- Closes the front right of a wafer aligner's housing. Visible, wiped with alcohol, taken off for service; 40 a year.
- Datum: chuck axis; x right, y to the rear, z up from the base plate. The top plate's underside is at z 132.
- It starts beside a post whose flank is at x 6.5 and runs at 45° along a deck edge on the line y = x − 71.2, then back along a side wall whose face is at x 58.1.
- M3 threads: in the deck edge at x about 18, z 64, square to the slanted face; in the side wall at y −6, z 12 and 64.
- A lift arm, 8 mm thick and centred on y 0, sticks out through the side. Its lower edge moves between z 74 and 103.
- Below the arm, the rear cover begins at y 4.8.
- No load but handling.

With no load to carry, thin sheet is enough: 304 stainless, 0.91 mm, which takes a polish and stands up to alcohol. The blank is laser-cut and needs a single 45° bend at the knee, with an outside radius of 4 mm.

Gaps of 0.3 mm to the post, base, top plate and rear cover hide small errors without rubbing. The cover is therefore 131.4 mm high.

The arm settles the rear edge. Below z 73 the sheet runs on to y 4.5 and meets the rear cover. Above that it is cut back to y −4.8, which leaves 0.8 mm beside the arm and 1 mm under it at its lowest. The cut is open at the top and rear, so the cover comes off sideways with the arm in place.

Three 3.4 mm holes take M3 screws, one in the slanted face and two in the side.

The model, in CadQuery:

```python
"""Right cover. From the post round the knee to the lift arm's slot."""

import math
import cadquery as cq

SHEET = 0.91
SEAM = 0.3  # between a cover and what it meets
CLEAR = {2: 2.4, 2.5: 2.9, 3: 3.4, 4: 4.5, 5: 5.5, 6: 6.6, 8: 9}
CASE_X = 59
CASE_TIP = -72.5
CASE_H = 132
CASE_KNEE = CASE_TIP + CASE_X
KNEE_R = 4
FRONT_SCREW_X, FRONT_SCREW_Z, SIDE_SCREW_Y = 18, 64, -6
COVER_SCREW_Z = (12, FRONT_SCREW_Z)
LIFT_DOWN = -17
ARM_T = 8
ARM_Z = 91
ARM_SLOT, ARM_SLOT_Z = ARM_T / 2 + 0.8, ARM_Z + LIFT_DOWN - 1
POST_T = 13
COVER_START, COVER_END = POST_T / 2 + SEAM + SHEET / math.sqrt(2), ARM_SLOT - SEAM  # a front cover's x at the post, and y at the slot

lean, start, end = SHEET / math.sqrt(2), COVER_START, COVER_END
knee = (CASE_X, CASE_KNEE)
inner_knee = (CASE_X - SHEET, CASE_KNEE + 2 * lean - SHEET)

cover = (
    cq.Workplane("XY", origin=(0, 0, SEAM))
    .polyline([
        (start, CASE_TIP + start),
        knee,
        (CASE_X, end),
        (CASE_X - SHEET, end),
        inner_knee,
        (start - lean, CASE_TIP + start + lean),
    ])
    .close()
    .extrude(CASE_H - 2 * SEAM)
    .edges("|Z").edges(cq.selectors.NearestToPointSelector((*knee, CASE_H / 2))).fillet(KNEE_R)
    .edges("|Z").edges(cq.selectors.NearestToPointSelector((*inner_knee, CASE_H / 2))).fillet(KNEE_R - SHEET)
)

arm_slot = (
    cq.Workplane("XY", origin=(CASE_X, 0, ARM_SLOT_Z))
    .box(4, 2 * ARM_SLOT, CASE_H, centered=(True, True, False))
)
cover = cover.cut(arm_slot)

# the screw in the slanted front face
front_face = cq.Plane(
    origin=(FRONT_SCREW_X, CASE_TIP + FRONT_SCREW_X, FRONT_SCREW_Z),
    xDir=(1, 1, 0),
    normal=(1, -1, 0),
)
front_hole = cq.Workplane(front_face).circle(CLEAR[3] / 2).extrude(-2)

# the screws in the side
side_holes = (
    cq.Workplane("YZ", origin=(CASE_X, 0, 0))
    .pushPoints([(SIDE_SCREW_Y, z) for z in COVER_SCREW_Z])
    .circle(CLEAR[3] / 2)
    .extrude(-2)
)

result = cover.cut(front_hole).cut(side_holes)
```
